- Holds the red tail lamp of a drone between its two hub plates, facing the pilot.
- Datum: the lamp board's back is y = 0, with the lamp toward -y. The upper hub plate's underside is z = 0, and x = 0 is the board's middle.
- Lamp board: 12 wide, 23 high, 1.6 thick, with 2.4 mm holes on its centreline, 17 mm apart. The lamp's legs and two soldered wires stand out of its back, the wires 3.8 mm to either side of its middle and 4.2 mm below it.
- Upper plate: 1.52 mm thick, with 2.4 mm holes at x = -3, y = 16 and y = 22. Screws come from above.
- The wires must rise past the plate's edge near x = 4, y = 9.5.
- Lower plate: 25 mm below the upper one.
- Screw heads on the neighbouring arm reach to x = -6.5.
- One per craft, 100 a year. It carries only a few grams, with vibration.

An upright board under a level plate calls for an angle bracket. The upright wall is 12 x 23 mm, like the board, and 6 mm thick; the top flange is 25 mm long and 5.5 mm thick. That keeps it 0.5 mm clear of the arm's screw heads and 2 mm above the lower plate.

Both thicknesses come from the screws. Tapping screws of 2.2 x 6.5 mm go 4.9 mm deep behind the board and 5.0 mm deep behind the plate, so they bite in solid nylon and do not come through. Their pilot holes are 1.7 mm.

A window 9.6 x 11 mm behind the board makes room for the lamp's legs and the wires. From there a 5 mm notch in the flange, open to the side, leads the wires up past the plate.

Printing in PA12 gives all this in one piece. A 2 mm fillet eases the inner corner.

CAD program (build123d, mm):

```python
"""Lamp holder. The board lies on y = 0 and faces -y; z = 0 is the top, under the upper plate."""

import math
from build123d import *

CASE_PILOT = 1.7
LAMP_BOARD = (12, 23)
LAMP_HOLES = 17
LAMP_R, LAMP_T = 100, 14.5  # back of the lamp board: along the tail arm and beside it
LAMP_BOLTS, LAMP_BOLT_T = (78, 84), 11.5
LAMP_LEAD_R, LAMP_LEAD_T, LAMP_LEAD_WAY = 90.5, 18.5, 5  # the lead rises beside the upper plate
HOLDER_WALL, HOLDER_TOP, HOLDER_L = 6, 5.5, 25

middle, corner = -LAMP_BOARD[1] / 2, (Align.CENTER, Align.MIN, Align.MAX)
with BuildPart() as holder:
    Box(LAMP_BOARD[0], HOLDER_WALL, LAMP_BOARD[1], align=corner)
    Box(LAMP_BOARD[0], HOLDER_L, HOLDER_TOP, align=corner)
    fillet(holder.edges().filter_by(Axis.X).filter_by(lambda e: math.dist((e.center().Y, e.center().Z), (HOLDER_WALL, -HOLDER_TOP)) < 0.1), 2)
    with Locations((0, 0, middle)):
        Box(LAMP_BOARD[0] - 2.4, 2 * HOLDER_L, 11, mode=Mode.SUBTRACT)  # for the lamp's legs and the lead
    with Locations(Plane.XZ), Locations((0, middle)), GridLocations(0, LAMP_HOLES, 1, 2):
        Hole(CASE_PILOT / 2, HOLDER_WALL)
    with Locations(*[(LAMP_BOLT_T - LAMP_T, LAMP_R - r) for r in LAMP_BOLTS]):
        Hole(CASE_PILOT / 2)
    with Locations((LAMP_LEAD_T - LAMP_T, LAMP_R - LAMP_LEAD_R)):
        Box(LAMP_LEAD_WAY, LAMP_LEAD_WAY, LAMP_BOARD[1], mode=Mode.SUBTRACT)  # the lead's way up

result = holder.part
```
